The thumb frees a syringe's plunger by pressing a knob on a short stem; design the knob.

Take the stem's end face as datum. The stem is 3.8 mm across and ends in a tenon 2.9 mm across and 3.7 mm long. It belongs to a pawl of 420 steel that must end up hardened. The face lies 11 mm above the axis of a barrel 12.5 mm across, and a press tips the stem 8.5° backwards.

A gloved thumb should find the knob by feel and press it with up to 50 N without pain. It must never come off, and it sees steam at 134 °C after each patient. Volume: 3,000 a year.

A brim 12.5 mm across spreads the thumb's 50 N over some 120 mm², and its slightly domed top and rounded edges are kind to a glove. Under the brim the knob narrows to 4.8 mm at the stem, so it stands out clearly to the touch. It is 5.7 mm high, and the brim stays well clear of the barrel when tipped.

The hole is 3 mm across and 3.9 mm deep. That leaves 0.05 mm round the tenon, a gap that braze fills, and 0.2 mm at its end, so the knob seats on the stem's face.

I braze it with nickel in a vacuum furnace and then harden knob and pawl as one. A press fit could work loose in steam. The knob itself needs no hardness, so it is 304, turned and polished.

The model, in CadQuery:

```python
"""Knob."""

from math import radians, tan
import cadquery as cq

POINT = tan(radians(20))  # depth of a 140 degree drill point, per radius
KNOB_R = 6.25
KNOB_H = 5.7
KNOB_OUTSIDE = [(0, 2.4), (1.2, 3.1, 2), (3.1, 3.7, 1), (3.7, KNOB_R, 0.45), (4.7, KNOB_R, 0.5), (KNOB_H, 2.8, 16)]
KNOB_HOLE = 3
KNOB_DEPTH = 3.9


def outline(corners):
    """A face through the corners, rounded where they have a radius."""
    points = [corner[:2] for corner in corners]
    face = cq.Sketch().polygon([*points, points[0]])
    for x, y, radius in (corner for corner in corners if len(corner) == 3):
        face = face.reset().vertices(cq.selectors.NearestToPointSelector((x, y, 0))).fillet(radius)
    return face.reset()


def turned(corners):
    """The solid that the corners (x, radius) sweep about X."""
    profile = outline([(corners[0][0], 0), *corners, (corners[-1][0], 0)])
    return cq.Workplane("XY").placeSketch(profile).revolve(360, (0, 0, 0), (1, 0, 0))


def drilled(d, mouth, bottom):
    """A blind hole along X, with the drill's point."""
    point = d / 2 * POINT * (1 if bottom > mouth else -1)
    return (
        cq.Workplane("XY")
        .polyline([(mouth, 0), (mouth, d / 2), (bottom, d / 2), (bottom + point, 0)])
        .close()
        .revolve(360, (0, 0, 0), (1, 0, 0))
    )


knob = turned(KNOB_OUTSIDE).cut(drilled(KNOB_HOLE, 0, KNOB_DEPTH))

result = knob
```
